Inside a mobile robot, the computer and its neighbours sit on a shelf above the power units. One shelf a year.

Positions are from the robot's middle, x along and y across:
- It lies on two rails, 20 mm wide, centred at y ±207, with M4 nuts at x −30 and 100. Two fan brackets share the rails, with M4 nuts at x 142 and 178.
- Units have M4 threads underneath. Computer, 170 x 170 mm, 1.4 kg: x −19 and 139, y −159 and −1. Network switch: (11, 61), (69, 159). Terminal block: (−41, 74), (−9, 86). Converter: (184, 159), (146, 71). Together 1.9 kg.
- Cables pass between the levels, near (165, 0) and (115, 110).
- Side panels stand 434 mm apart; x −220 to 260 is free.
- Dry, ventilated, shaken by floor joints.

A flat sheet does this job: 2 mm aluminium 5052, laser cut in one go with every hole, and no bends. At 250 x 432 mm it covers all the units and leaves 1 mm to each side panel.

The rails leave a 394 mm span. If all 1.9 kg stood in the middle, 18.5 N × 394 / 4 = 1.8 N m would give about 12 MPa across the slotted section and 2.3 mm of sag. The computer's feet spread the load, so the real sag is smaller, and shaking leaves plenty of strength.

Two slots of 100 x 30 mm let cables through, one beside the computer and one between switch and converter. They run across the robot, along the span, so each takes only 30 mm from the width that carries. A shaken cable could chafe through on their bare cut edges, so both slots are deburred and lined with push-on nylon edging for 2 mm sheet, about 470 mm in all, before units and cables go in. It reaches no more than 4 mm over the sheet, since the computer's case stands 5 mm from its slot. It is at most 2 mm thick on the cut edge, which leaves at least 96 x 26 mm of each slot for cables. All holes are 4.5 mm for M4, which leaves some play to line up the units and rail nuts.

The part in CadQuery (millimetres):

```python
"""Tray."""

import cadquery as cq

WIDTH = 438
SHEET = 2
FRAME_Y = WIDTH / 2 - SHEET
BAR = 20
RAIL_Y = FRAME_Y - BAR / 2
TRAY_X = (-50, 200)
TRAY_SCREW_X = (-30, 100)
FAN_X = 160
COMPUTER, NETWORK, TERMINALS, CONVERTER_12 = (170, 170, 46, 60, -80, 0), (70, 110, 26, 40, 110, 0), (44, 24, 20, -25, 80, 0), (50, 100, 25, 165, 115, 180)
TRAY_UNITS = {COMPUTER: "Computer", NETWORK: "Network switch", TERMINALS: "Terminal block", CONVERTER_12: "Converter 12 V"}
CLEAR = {2.5: 2.9, 3: 3.4, 4: 4.5, 5: 5.5, 6: 6.6, 8: 9}


def corners(dx, dy, x=0, y=0):
    return [(x + i * dx / 2, y + j * dy / 2) for i in (-1, 1) for j in (-1, 1)]


def unit_at(unit, z=0):
    return cq.Location((*unit[3:5], z), (0, 0, unit[5]))


def unit_feet(unit):
    length, width = unit[:2]
    feet = [(unit_at(unit) * cq.Location((x, y, 0))).toTuple()[0][:2] for x, y in corners(length - 12, width - 12)]
    return feet if length > 80 else [feet[0], feet[3]]


TRAY_SCREWS = [(x, k * RAIL_Y) for x in TRAY_SCREW_X for k in (-1, 1)]
FAN_FEET = corners(36, 2 * RAIL_Y, FAN_X)

tray = (
    cq.Workplane("XY", origin=(sum(TRAY_X) / 2, 0, 0))
    .rect(TRAY_X[1] - TRAY_X[0], 2 * FRAME_Y - 2)
    .extrude(SHEET)
    .edges("|Z")
    .fillet(4)
    .faces(">Z")
    .workplane(origin=(0, 0, 0))
    .pushPoints([(165, 0), (115, 110)])
    .slot2D(100, 30, 90)  # cable ways, deburred and lined with low push-on edging
    .cutThruAll()
    .faces(">Z")
    .workplane(origin=(0, 0, 0))
    .pushPoints(TRAY_SCREWS + FAN_FEET + [p for unit in TRAY_UNITS for p in unit_feet(unit)])
    .hole(CLEAR[4])
)

result = tray
```
